- **Job:** joins a robot hand to the inner ring of its wrist bearing, with the hand's cables passing through the middle.
- **Datum:** the hand's flat face; heights outward along the axis.
- **Hand:** a recess 30.01 mm across and 1.2 mm deep. Six M3 screws come through from the far side on a 19 mm circle; their ends reach a height of 7.3 mm.
- **Spacer ring:** bore 30.1 mm, from 0 to 4 mm.
- **Bearing:** bore 30 mm, from 4 to 14 mm. Its inner ring is 38 mm outside and must be clamped tight against spacer and hand. The outer ring must stay free.
- **Cover:** fixed, its inside at 18 mm.
- **Cables:** run in a nylon tube 12 mm outside, which goes in from the outer end. It is 15 mm long and ends flush there. At the inner end the cables turn sideways into a slot in the hand.
- **Load:** up to about 810 N across the axis.
- **Quantity:** 150 a year.

Six screws already come through the hand, so they can also clamp the bearing, if this part is a flanged sleeve that they pull inward. I turn it from C45, because M3 threads in a thin wall and a journal under a hard ring both want steel.

The journal is 29.99 mm. It reaches 1 mm into the recess, which is 1.2 mm deep, so it is centred but never bottoms. All the screw force therefore goes through the 3 mm flange into inner ring, spacer and hand. The flange is 37 mm across, just under the ring's 38, so it cannot rub the outer ring. Its top is at 17 mm, 1 mm under the cover.

The bore is 12.1 mm for the cable tube, with its edge rounded by 0.6 mm at both ends. Between it and the journal, six blind M3 threads 9.5 mm deep keep about 2 mm of wall inside and 4 mm outside.

The inner edge needs its rounding for the cables' sake. The sleeve is 18 mm long and the tube 15, so the last 3 mm of bore are bare steel, and the cables turn into the hand's slot past an edge that would chafe them if it were sharp. The rounding still leaves 1.35 mm of wall at the mouths of the threads.

The part in FreeCAD (millimetres):

```python
"""Wrist trunnion. z points outward along the axis; the hand's flat face, from which the brief measures, is at z = 13."""

import math
import FreeCAD as App
import Part
from FreeCAD import Vector

METRIC_PITCH = {3: 0.5}


def polar(r, angle, centre=(0, 0)):
    return centre[0] + r * math.cos(math.radians(angle)), centre[1] + r * math.sin(math.radians(angle))


def circle_of(pcd, count, start=0):
    return [polar(pcd / 2, start + 360 * k / count) for k in range(count)]


def tapped(spot, z, size, depth):
    """A blind thread; the drill goes three pitches deeper."""
    pitch = METRIC_PITCH[size]
    base = Vector(*spot, z)
    thread = Part.makeCylinder(size / 2, depth, base)
    drill = Part.makeCylinder((size - pitch) / 2, depth + 3 * pitch, base)
    return thread.fuse(drill)


DISC_Y = 13
CUP_17_BOSS_PCD = 19
WRIST_LINER = (12, 1, 15)
FORK_FACE = 27

bore = (WRIST_LINER[0] + 0.1) / 2
bottom = DISC_Y - 1
top = FORK_FACE + 3

# The bore's inner edge is rounded too, as the cables turn past it beyond the tube's end
edge_r = 0.6
arc_x = bore + edge_r
mid = edge_r * math.sqrt(0.5)

points = [
    Vector(arc_x, 0, bottom),
    Vector(29.2 / 2, 0, bottom),
    Vector(29.99 / 2, 0, DISC_Y - 0.6),
    Vector(29.99 / 2, 0, FORK_FACE),
    Vector(37 / 2, 0, FORK_FACE),
    Vector(37 / 2, 0, top),
    Vector(arc_x, 0, top),
]
bore_top = Vector(bore, 0, top - edge_r)
bore_bottom = Vector(bore, 0, bottom + edge_r)

edges = [Part.LineSegment(a, b).toShape() for a, b in zip(points, points[1:])]
edges += [
    Part.Arc(points[-1], Vector(arc_x - mid, 0, top - edge_r + mid), bore_top).toShape(),
    Part.LineSegment(bore_top, bore_bottom).toShape(),
    Part.Arc(bore_bottom, Vector(arc_x - mid, 0, bottom + edge_r - mid), points[0]).toShape(),
]
section = Part.Face(Part.Wire(edges))
trunnion = section.revolve(Vector(0, 0, 0), Vector(0, 0, 1), 360)

for spot in circle_of(CUP_17_BOSS_PCD, 6, 30):
    trunnion = trunnion.cut(tapped(spot, bottom, 3, 9.5))

result = trunnion
Part.show(result)
```
